This part carries the food: up to 10 kg of plates and glasses on a robot that brakes at about 1 m/s2. The dishes need a flat area of at least 350 x 240 mm, and they mustn't slide off.

It rests on two level steel plates, one in each hand, 44 mm wide. Each has two M4 threads. Measured from the robot's axis, the rear pair is 264.6 mm ahead and 130.3 mm to either side. The front pair is 419.2 mm ahead and 103.1 mm to either side. Plates slide over the screws, so these can't stand up.

The robot's chest reaches 110 mm ahead of the axis. Aisles allow up to 700 mm of width. It is wiped down after every run and should look clean from above. We build 200 robots a year, each with one.

A shallow dish with a rim is a natural shape for vacuum forming. It is made from ABS sheet, then trimmed and drilled, and has no seams to trap food.

It measures 450 x 320 mm and lies with its centre 355 mm ahead of the axis, so its rear edge is 85 mm clear of the chest. The flat floor is 402 x 272 mm. Around it a wall rises 12 mm at 45 degrees, which stops a sliding plate and lets the part off its tool. A flat rim, 12 mm wide, stiffens the edge.

The wall is 4 mm thick, so a countersink 9 mm wide takes an M4 head flush with the floor. If 100 N stand in the middle between the hands, 234 mm apart, the floor sees 5,850 N mm / 725 mm3 = 8 MPa.

The part in CadQuery (millimetres):

```python
"""Tray. Its origin is the middle of its underside, 355 mm ahead of the robot's axis; -y points ahead, +x to the robot's left and z up.
The planes of arm and hand, and the screws' places, are first worked out from the robot's axis at the floor."""

import math
import cadquery as cq

SIDES = (1, -1)
CLEAR = {3: 3.4, 4: 4.5, 5: 5.5, 6: 6.6, 8: 9}  # clearance holes
PAST = 7
SHOULDER_X, SHOULDER_Z, ARM_TOE, ARM_LEAN = 183, 1192, 10, 2
UPPER_ARM, UPPER_ANGLE, FOREARM, FOREARM_ANGLE = 322, 14, 285, 30
TRAY_SCREWS = (-55, 102)
TRAY_W = 450
TRAY_R = 60
TRAY_H = 16
TRAY_WALL = 4
TRAY_RIM = 12
TRAY_SINK = 9
TRAY_D, TRAY_Y = 320, -355


def turn(axis, angle):
    return cq.Location(cq.Vector(0, 0, 0), cq.Vector(*axis), angle)


def arm_plane(side):
    """An arm's parting plane at its shoulder: x along the forearm, z toward the robot's right."""
    shoulder = cq.Location(cq.Vector(side * SHOULDER_X, 0, SHOULDER_Z))
    upright = cq.Location(cq.Plane((0, 0, 0), (0, -1, 0), (-1, 0, 0)))
    return shoulder * turn((0, 0, 1), -side * ARM_TOE) * turn((0, 1, 0), side * ARM_LEAN) * upright * turn((0, 0, 1), FOREARM_ANGLE)


ELBOW_BEND = math.radians(90 - UPPER_ANGLE + FOREARM_ANGLE)
UPPER_WAY = cq.Vector(math.cos(ELBOW_BEND), -math.sin(ELBOW_BEND), 0)
ELBOW = UPPER_WAY * UPPER_ARM
WRIST = ELBOW + cq.Vector(FOREARM, 0, 0)


def hand_plane(side):
    """At the wrist: x forward, z up."""
    wrist = (arm_plane(side) * cq.Location(WRIST)).toTuple()[0]
    return cq.Location(cq.Vector(*wrist)) * turn((0, 0, 1), -90 - side * ARM_TOE)


def tray_screws():
    return [(hand_plane(side) * cq.Location(cq.Vector(x, 0, 0))).toTuple()[0] for side in SIDES for x in TRAY_SCREWS]


def tray_outline(margin):
    return cq.Sketch().rect(TRAY_W - 2 * margin, TRAY_D - 2 * margin).vertices().fillet(TRAY_R - margin).reset()


def tray_dish(inset, top):
    """The dish of the tray, whose wall slopes at 45 degrees."""
    outlines = []
    for z in (inset, top):
        margin = TRAY_RIM + TRAY_H - z + (inset - TRAY_WALL) * math.sqrt(2)
        outlines.append(tray_outline(margin).moved(cq.Location(cq.Vector(0, 0, z))))
    return cq.Workplane("XY").placeSketch(*outlines).loft()


outer, inner = tray_dish(0, TRAY_H), tray_dish(TRAY_WALL, TRAY_H + PAST)
rim = cq.Workplane("XY").workplane(offset=TRAY_H - TRAY_WALL).placeSketch(tray_outline(0)).extrude(TRAY_WALL)

result = (
    outer.union(rim)
    .cut(inner)
    .copyWorkplane(cq.Workplane("XY", origin=(0, 0, TRAY_WALL)))
    .pushPoints([(x, y - TRAY_Y) for x, y, _ in tray_screws()])
    .cskHole(CLEAR[4], TRAY_SINK, 90)
)
```
